A pair of equal levers closes our circuit breaker: cams press them down 38° against springs, then let them fly up and lift the knee of a toggle.

Datum: the lever's 12 mm pivot shaft, lever up; angles from straight back, upward positive.
- Cam roller's pin: 10 mm, at 42 mm and -74°.
- Spring roller's pin: 10 mm, at 76 mm and 0°.
- Cam shaft: 20 mm thick, 36 mm behind and 46 mm below. The lowered lever must clear it.
- Knee roller: 18 mm in diameter. With the lever down it waits 30.8 mm behind and 3.8 mm below; closed, it rests 48.7 mm behind and 27 mm above. The resting toggle must not load the lever, and in a trip the roller must be free to run forward.

The lever overruns its upper position by 3.4° into rubber. Spring load is 1,550 N on the pair, and a closing delivers 44 J in 30 ms. Yearly need: 8,000.

The upper edge does the work. It is a straight back, laid 1.5 mm below the knee roller in both resting positions, so the toggle never leans on the lever. The overrun of 3.4°, at about 56 mm, lifts 3.3 mm and takes up that gap. With the lever up, the back slopes down toward the front at 27°, and the knee can roll forward in a trip.

Lowered, the lever would run into the cam shaft. A hollow of 12 mm radius in its lower edge clears it by 2 mm. About 18 mm of depth remains above it. The neck between hollow and pivot is 19 mm deep but bears more: there 775 N at no more than 44 mm gives at most 115 MPa, far below the steel's yield.

The roller strikes a back only 5 mm wide, so the lever is of 16MnCr5, case-hardened. It is fine-blanked, which suits 8,000 a year and leaves clean edges for the roller. Being flat, one shape fits both sides. The three bores are ground after hardening, and shaft and pins are pressed in.

The model, in OpenSCAD:

```openscad
// Drive lever. Its straight back lifts the knee just past centre, and lets it roll forward in a trip.

$fn = 96;

function polar(centre, radius, angle) = centre + radius * [cos(angle), sin(angle)];

function heading(a, b) = atan2(b[1] - a[1], b[0] - a[0]);

// A point in the frame of a lever that is pivoted at centre and turned by angle.
function seen_from(centre, point, angle = 0) =
    polar([0, 0], norm(point - centre), heading(centre, point) - angle);

// The joint of two links from a and b, left (1) or right (-1) of the line from a to b.
function knee(a, from_a, b, from_b, side) =
    let (span = norm(b - a))
    polar(a, from_a, heading(a, b) + side * acos((from_a^2 + span^2 - from_b^2) / (2 * from_a * span)));

HUB = [0, 0];
PLY_T = 5;
MAIN = [97, 215];
MAIN_SWING = 50;
TOGGLE_CRANK = [34, -122];  // radius, angle
TOGGLE_PIN = polar(MAIN, TOGGLE_CRANK[0], TOGGLE_CRANK[1]);
TRIP = [47, 210];
TRIP_ARM = [31, -126];
FRONT_LINK = 32;
REAR_LINK = 47;
KNEE_ROLLER_D = 18;
KNEE_GAP = 1.5;
HOOK_LATCHED = polar(TRIP, TRIP_ARM[0], TRIP_ARM[1]);
KNEE_RESET = knee(HOOK_LATCHED, FRONT_LINK, TOGGLE_PIN, REAR_LINK, -1);  // the rear link stays 18 degrees short of its crank's dead centre
KNEE_CLOSED = knee(HOOK_LATCHED, FRONT_LINK, polar(MAIN, TOGGLE_CRANK[0], TOGGLE_CRANK[1] + MAIN_SWING), REAR_LINK, 1);  // past centre
DRIVE = [12, 160];
DRIVE_SWING = 38;
ROLLER_ARM = [42, -74];
SPRING_ARM = [76, 0];
CAM = [48, 114];

module discs(d, centres) {
    for (centre = centres)
        translate(centre) circle(d = d);
}

// Two circles and the tangents between them.
module limb(a, ra, b, rb) {
    hull() {
        translate(a) circle(ra);
        translate(b) circle(rb);
    }
}

// Rounds the corners that are left on an outline, inner ones first.
module ease(r) {
    offset(r = r) offset(delta = -r)
        offset(r = -r) offset(delta = r)
            children();
}

// A flat piece, from x = 0 to t.
module blank(t) {
    rotate([90, 0, 90]) linear_extrude(t) children();
}

folded = seen_from(DRIVE, KNEE_RESET, -DRIVE_SWING);
closed = seen_from(DRIVE, KNEE_CLOSED);
lean = heading(folded, closed);

// The middle of the straight back, beneath the knee roller.
function back(place, beyond) =
    polar(polar(place, KNEE_ROLLER_D / 2 + KNEE_GAP + 6, lean - 90), beyond, lean);

root = back(folded, -26);
crest = back(closed, 4);
roller = polar(HUB, ROLLER_ARM[0], ROLLER_ARM[1]);
eye = polar(HUB, SPRING_ARM[0], SPRING_ARM[1]);

module flat() {
    difference() {
        ease(1.5) difference() {
            union() {
                limb(root, 6, crest, 6);
                limb(crest, 6, eye, 9);
                limb([40, -3], 9, eye, 9);
                limb(HUB, 10, roller, 10);
                polygon([HUB, roller, [42, -6], crest, [22, 0]]);
            }
            discs(24, [seen_from(DRIVE, CAM, -DRIVE_SWING)]);
        }
        discs(12, [HUB]);
        discs(10, [roller, eye]);
    }
}

blank(PLY_T) flat();
```
